Four of these toothed plates, side by side and joined, make the 10 mm wide pinion of a hand winch. A pawl also catches on its teeth to hold the load.

- Mates with a gear of 41 teeth, module 3, 20° pressure angle, no profile shift, 6 mm wide, at a centre distance of 77.7 mm. The ratio is 4.1.
- Sits on a shaft 15.8 mm across with two flats 13.3 mm apart, and must slide on by hand.
- Torque 27 N m; tooth force about 1.8 kN, from the gear or from the pawl.
- Workers stack the plates by hand and must not be able to get one the wrong way round.
- Greased, wet with salt water at times.
- 200,000 a year.

The ratio asks for 10 teeth, and so few are undercut at the root. A profile shift of 0.4 module nearly cures that and accounts for the centre distance. Shifted teeth grow pointed, so I shorten the addendum to 0.9 module, which puts the tips at 37.8 mm.

Each plate is 2.5 mm C45, thin enough to blank teeth and keyed hole cleanly. Four are copper brazed on a mandrel, then hardened, tempered and plated as one piece.

The hole is 16 mm with flats 13.5 mm apart, 0.2 mm over the shaft. It leaves 4.4 mm of metal under the tooth roots. The flats carry about 220 MPa.

Teeth and flats share their lines of symmetry. A plate turned over is the same plate, so the stack always lines up. Roots are rounded 0.9 mm and tips 0.45 mm for the blanking tool, and 0.15 mm comes off the tooth thickness for backlash.

CAD program (CadQuery, mm):

```python
"""Pinion plate. Teeth and flats share their lines of symmetry, so a plate fits either face up."""

from math import acos, cos, degrees, pi, radians, sin, sqrt, tan
import cadquery as cq


def polar(radius, angle):
    return cq.Vector(radius * cos(radians(angle)), radius * sin(radians(angle)), 0)


MODULE, PRESSURE_ANGLE = 3, 20
PINION_BACKLASH = 0.15
PINION_TEETH = 10
PINION_SHIFT = 0.4
PINION_ADDENDUM = 0.9
PLATE_T = 2.5
JOURNAL_D = 16
PINION_FLATS = 13.5


def corner(flank, radius, normal, level):
    """The arc from a flank to the line at level along normal; a positive radius lies left of the flank.

    Returns the place on the flank, the point on the line and the arc.
    """

    def centre(u):
        return flank.positionAt(u) + cq.Vector(0, 0, 1).cross(flank.tangentAt(u)) * radius

    low, high = 0.0, 1.0
    for _ in range(40):
        u = (low + high) / 2
        if centre(u).dot(normal) < level - radius:
            low = u
        else:
            high = u

    middle = centre(u)
    start, end = flank.positionAt(u), middle + normal * radius
    crown = middle + ((start - middle) + (end - middle)).normalized() * abs(radius)
    return u, end, cq.Edge.makeThreePointArc(start, crown, end)


def toothed(teeth, backlash, shift=0, addendum=1):
    """An involute spur outline with one tooth on +x."""
    pitch_r, alpha = MODULE * teeth / 2, radians(PRESSURE_ANGLE)
    base, root, tip = pitch_r * cos(alpha), pitch_r + MODULE * (shift - 1.25), pitch_r + MODULE * (shift + addendum)
    thick = MODULE * (pi / 2 + 2 * shift * tan(alpha)) - backlash

    def half_angle(r):
        roll = acos(min(base / r, 1))
        return degrees(thick / 2 / pitch_r + tan(alpha) - alpha - tan(roll) + roll)

    radii = [root + (tip - root) * k / 6 for k in range(7)]
    points = [polar(r, -half_angle(r)) for r in radii]
    flank = cq.Edge.makeSpline(points)

    # Round the root and the tip, and keep the flank between the two arcs
    gap, out = polar(1, -180 / teeth), cq.Vector(1, 0, 0)
    u0, foot, root_arc = corner(flank, -0.3 * MODULE, gap, points[0].dot(gap))
    u1, top, tip_arc = corner(flank, 0.15 * MODULE, out, points[-1].dot(out))
    rise = cq.Edge.makeSpline(
        [flank.positionAt(u0 + (u1 - u0) * k / 12) for k in range(13)],
        tangents=[flank.tangentAt(u0), flank.tangentAt(u1)],
    )

    side = [root_arc, rise, tip_arc]
    tooth = [
        cq.Edge.makeLine(gap * (2 * foot.dot(gap)) - foot, foot),
        *side,
        cq.Edge.makeLine(top, cq.Vector(top.x, -top.y, 0)),
        *[edge.mirror("XZ") for edge in reversed(side)],
    ]
    wheel = cq.Wire.assembleEdges(
        [
            edge.rotate(cq.Vector(0, 0, 0), cq.Vector(0, 0, 1), 360 * k / teeth)
            for k in range(teeth)
            for edge in tooth
        ]
    )
    return cq.Workplane("XY").add(wheel).toPending()


def double_d(diameter, flats):
    r, x = diameter / 2, flats / 2
    y = sqrt(r**2 - x**2)
    return (
        cq.Workplane("XY")
        .moveTo(x, -y)
        .lineTo(x, y)
        .threePointArc((0, r), (-x, y))
        .lineTo(-x, -y)
        .threePointArc((0, -r), (x, -y))
        .close()
    )


plate = toothed(PINION_TEETH, PINION_BACKLASH, PINION_SHIFT, PINION_ADDENDUM).extrude(PLATE_T)
plate = plate.cut(double_d(JOURNAL_D, PINION_FLATS).extrude(PLATE_T))

result = plate
```
